In a tube pump, six steel needles of 2 mm, 81.5 mm long, stand on a circle of 22 mm round an 8 mm shaft, and a part at each end must carry them, let them spin and turn them with the shaft. From the side plate's inner face, the needles begin at 6.25 mm, the shaft has a flat 0.5 mm deep and 5 mm wide centred at 6.5 mm, and a loose wire needs the first 3 mm; tubes run from 12 mm onward, outside a radius of 10.5 mm. Each needle end presses with 6 N, and the rotor takes up to 0.31 N m. It runs dry, and 2,000 are needed a year.

Needles that spin without grease want a slippery bearing, so the disc is acetal, turned from bar and then drilled. It is 32 mm across and 7 mm thick, and starts 3 mm from the side plate.

Six blind holes of 2.1 mm, 4 mm deep, hold the needles and leave 0.25 mm free behind each. The pressure is 6 / (2 x 3.75) = 0.8 MPa, light for acetal.

A hub of 14 mm runs 12 mm inward, under the tubes. It lengthens the bore to 19 mm. With 0.03 mm of play on the shaft, the rim can then wobble by 0.03 x 16 / 19 = 0.025 mm; with the disc alone it would be 0.07.

A radial M3 set screw passes midway between two needle holes and bears on the shaft's flat. Even if this disc took the whole torque and friction gave no help, the flat would push on the edge of the screw's 2 mm tip, at a lever of 1 mm, with 0.31 / 0.001 = 310 N. A screw 12 mm long has 11.5 mm of thread in the acetal, which is then sheared with about 310 / (3.14 x 3 x 11.5 / 2) = 5.7 MPa, about a tenth of its strength.

The model, in FreeCAD:

```python
"""End disc. The origin is on the axis, in the middle of the 7 mm thickness, 6.5 mm from the side plate's inner face; z points inward, along the hub."""

import math
import FreeCAD as App
import Part
from FreeCAD import Vector

FRONT = Vector(1, 0, 0)
DISC_D = 32
DISC_T = 7
NEEDLES = 6
NEEDLE_D = 2
NEEDLE_R = 11
NEEDLE_IN = 4
HUB_D = 14
HUB_L = 12
SHAFT_D = 8

NEEDLE_SPOTS = [
    (NEEDLE_R * math.sin(2 * math.pi * k / NEEDLES), NEEDLE_R * math.cos(2 * math.pi * k / NEEDLES))
    for k in range(NEEDLES)
]


def make_disc(t, hub, depth):
    """The needles spin in its holes; a set screw holds it on the shaft."""
    disc = Part.makeCylinder(DISC_D / 2, t, Vector(0, 0, -t / 2))
    disc = disc.makeChamfer(0.5, [e for e in disc.Edges if isinstance(e.Curve, Part.Circle)])

    start = Vector(0, 0, hub[0])
    length = hub[1] - hub[0]
    disc = disc.fuse(Part.makeCylinder(HUB_D / 2, length, start)).removeSplitter()
    disc = disc.cut(Part.makeCylinder((SHAFT_D + 0.03) / 2, length, start))

    holes = [
        Part.makeCylinder((NEEDLE_D + 0.1) / 2, depth, Vector(x, y, t / 2 - depth))
        for x, y in NEEDLE_SPOTS
    ]
    # the set screw's hole runs from the axis out past the rim
    holes.append(Part.makeCylinder(3 / 2, DISC_D, Vector(0, 0, 0), FRONT))
    return disc.cut(holes).removeSplitter()


result = make_disc(DISC_T, (-DISC_T / 2, DISC_T / 2 + HUB_L), NEEDLE_IN)
Part.show(result)
```
